- Feeds eight wells of a plate with wash liquid and sucks them empty, through eight thin and eight thick steel needles, 0.9 and 1.4 mm. 300 a year.
- It rests by its weight in a cradle, on two 4 mm pins in open grooves, and is lifted out for rinsing.
- Datum: the cradle's front wall, midway between the grooves, at the pins' height.
- Grooves at x ±36; the pins reach 3 mm into them.
- Cradle: 18.25 front to rear, free from x -55 to 73, open above and below.
- Wells: 9 mm pitch, centres 9 behind the wall. Suction tips end 35 below the pins, dispense tips 3 higher.
- Hoses: 1/4-28 UNF barbs on top.
- 1 bar in the wash channel, 0.5 bar of vacuum in the other.
- Body weight: 0.6 N at most.
- Users must see clogs and bubbles.

Clogs must be visible and the body light, so it is a block of cast acrylic, 98 x 18 x 26, milled and drilled. Milling leaves acrylic matt, so the top, through which users look into both galleries, must then be polished clear. It weighs about 0.5 N.

Two 5 mm galleries run through its length. The low one feeds the dispense needles. Its area of 19.6 mm² is nearly nine times that of the eight 0.6 mm bores, so the wells fill evenly. The suction gallery lies higher and further back, and its needle holes pass the lower gallery with 1.2 mm of wall. The two needle rows stand 3 mm apart, about the wells' centres.

A 5 mm bore is also the tapping size for M6. The gallery ends are threaded directly, 16 deep, and closed with plugs, which come out for cleaning. Shallow recesses take their seals.

The needle holes are drilled before the galleries, which then cut their ends clean. Needles and pins are bonded with 0.05 of clearance. A 0.6 chamfer round the underside leads the block into its cradle.

The part in OpenSCAD (millimetres):

```openscad
// Manifold. Origin: the middle of its lower front edge, 13 below the brief's datum and 0.1 behind it.

$fn = 96;
eps = 0.01;

PORT = 6.35;  // 1/4-28 UNF fluid port
TAP_DRILL = 5.5;
DRILL_POINT = 118;
RUN_OUT = 1.5;
THREAD_DEEP = 6;
WELL_PITCH = 9;
BAR_Z = 98;
BAR_H = 28;
HANGER_PITCH = 72;
HANGER_Z = 97;
HANGER_D = 4;
HANGER_L = 10;
HANGER_PROUD = 3;
MANIFOLD_L = 98;
MANIFOLD_W = 18;
MANIFOLD_H = 26;
MANIFOLD_Z = BAR_Z - BAR_H / 2;
MANIFOLD_LEAD = 0.6;
NEEDLE_XS = [for (k = [0:7]) (k - 3.5) * WELL_PITCH];
GLUE_GAP = 0.05;
SUCTION_D = 1.4;
SUCTION_Y = 10.4;
DISPENSE_D = 0.9;
DISPENSE_Y = 7.4;
GALLERY_D = 5;
GALLERIES = [[6, 6], [11.5, 17]];  // [y, z] of dispense and suction
WASH_PORT = [-9, 5];
SUCTION_PORT = [9, 11.5];
PASSAGE_D = 2.5;
PLUG_THREAD_D = 6;
PLUG_THREAD = 16;
SEAL_SEAT_D = 9.5;
SEAL_SEAT = 0.8;
PASSAGE_BORE = 4;

// A flat-bottomed hole down from z = 0.
module bore(d, depth) {
    translate([0, 0, -depth])
        cylinder(d = d, h = depth + eps);
}

// A drilled hole down from z = 0, with its point.
module drilled(d, depth) {
    rotate_extrude()
        polygon([
            [0, eps],
            [d / 2, eps],
            [d / 2, -depth],
            [0, -depth - d / 2 / tan(DRILL_POINT / 2)]
        ]);
}

// A blind tapped hole down from z = 0.
module tapped_port() {
    drilled(TAP_DRILL, THREAD_DEEP + RUN_OUT);
    bore(PORT, THREAD_DEEP);
}

// The block, with a lead-in chamfer around its underside.
module block() {
    hull() {
        translate([-MANIFOLD_L / 2 + MANIFOLD_LEAD, MANIFOLD_LEAD, 0])
            cube([MANIFOLD_L - 2 * MANIFOLD_LEAD, MANIFOLD_W - 2 * MANIFOLD_LEAD, MANIFOLD_H]);
        translate([-MANIFOLD_L / 2, 0, MANIFOLD_LEAD])
            cube([MANIFOLD_L, MANIFOLD_W, MANIFOLD_H - MANIFOLD_LEAD]);
    }
}

// A gallery from end to end, with a plug thread and a seal seat at each end.
module gallery() {
    rotate([0, 90, 0])
        cylinder(d = GALLERY_D, h = MANIFOLD_L + 2 * eps, center = true);
    for (way = [-1, 1])
        translate([way * MANIFOLD_L / 2, 0, 0])
            rotate([0, way * 90, 0]) {
                bore(PLUG_THREAD_D, PLUG_THREAD);
                bore(SEAL_SEAT_D, SEAL_SEAT);
            }
}

// A row of needle holes from the underside up to height z.
module needle_holes(d, y, z) {
    for (x = NEEDLE_XS)
        translate([x, y, -eps])
            cylinder(d = d + GLUE_GAP, h = z + eps);
}

difference() {
    block();

    for (g = GALLERIES)
        translate([0, g[0], g[1]])
            gallery();

    needle_holes(DISPENSE_D, DISPENSE_Y, GALLERIES[0][1]);
    needle_holes(SUCTION_D, SUCTION_Y, GALLERIES[1][1]);

    translate([WASH_PORT[0], WASH_PORT[1], MANIFOLD_H]) {
        tapped_port();
        drilled(PASSAGE_D, MANIFOLD_H - GALLERIES[0][1]);
    }
    translate([SUCTION_PORT[0], SUCTION_PORT[1], MANIFOLD_H]) {
        tapped_port();
        drilled(PASSAGE_BORE, MANIFOLD_H - GALLERIES[1][1]);
    }

    for (way = [-1, 1])
        translate([way * HANGER_PITCH / 2, 0, HANGER_Z - MANIFOLD_Z])
            rotate([90, 0, 0])
                drilled(HANGER_D + GLUE_GAP, HANGER_L - HANGER_PROUD);
}
```
